Four fixed electromagnets, of two poles each, centre the lower end of a vacuum pump's floating rotor. They need something on the spindle to pull on: the journal. Depths are measured down from a shoulder on the spindle.

- Spindle: hardened steel, seat 20.025 mm across and 14.5 mm long, below a 22.025 mm shoulder.
- Magnet poles: bore 32.7 mm, depths 1 to 13 mm.
- A fixed plate lies at depth 17 mm.
- On assembly the journal passes down through a 34 mm motor bore.
- The rotor can move 0.15 mm in any direction before its catch bearings stop it. At least 0.2 mm must then remain to the poles.
- Speed 50,000 rpm in vacuum, where the rotor loses heat almost only by radiation. It may reach 120 °C.
- 400 a year.

Each point of the surface passes eight poles 833 times a second, so its field can change at up to 6.7 kHz. Solid steel would heat up with eddy currents, and a floating rotor in vacuum can hardly shed that heat. I therefore build the journal from 0.35 mm electrical steel, 40 sheets, laser cut and bonded, then grind bore and outside together true.

The outside is 31.94 mm, ground to h6 so that it never comes out larger. By the drawn sizes that leaves a 0.38 mm gap to the poles, and 0.23 mm when the rotor has landed. But at 120 °C and full speed, heat adds 31.94 × 0.000012 × 100 = 0.038 mm to the diameter, and press fit and spin about 0.017 mm more. That takes 0.028 mm off the gap, and 0.202 mm remains. With a plain 32 mm only 0.17 mm would remain, 0.03 mm too little. The wider gap leaves about (0.35/0.38)² = 85% of the pull at the same current: 16 N steady from a pair of poles, where 1 g sideways asks 10 N. Going smaller still would only weaken the pull.

At 14 mm long it overlaps the 12 mm poles by 1 mm at each end, so they stay covered as the rotor rises and falls.

The 20 mm bore is pressed on 0.025 mm tight. At speed, spin alone stresses the ring to about 0.825 × 7650 × 5236² × (0.01597² + 0.21 × 0.01²) = 48 MPa, which opens the bore by only 20 × 48/200,000 = 0.005 mm. The 0.02 mm that stays tight adds 200,000 × 0.02/20 × (1 + 20²/31.94²)/2 = 139 MPa. That makes 187 MPa in all, and M270-35A sheet yields at about 450 MPa.

The part in CadQuery (millimetres):

```python
"""Journal stack, standing on z = 0; its top, at z = 14, meets the spindle's shoulder."""

import cadquery as cq

ARMATURE_D = 32
GROWTH = 0.06  # kept off the outside, for what heat, press fit and spin add
JOURNAL_BORE = 20
JOURNAL_L = 14

stock = 0
outside = ARMATURE_D - GROWTH + stock
bore = JOURNAL_BORE - stock
height = JOURNAL_L

ring = cq.Workplane("XY").circle(outside / 2).circle(bore / 2).extrude(height)

result = ring
```
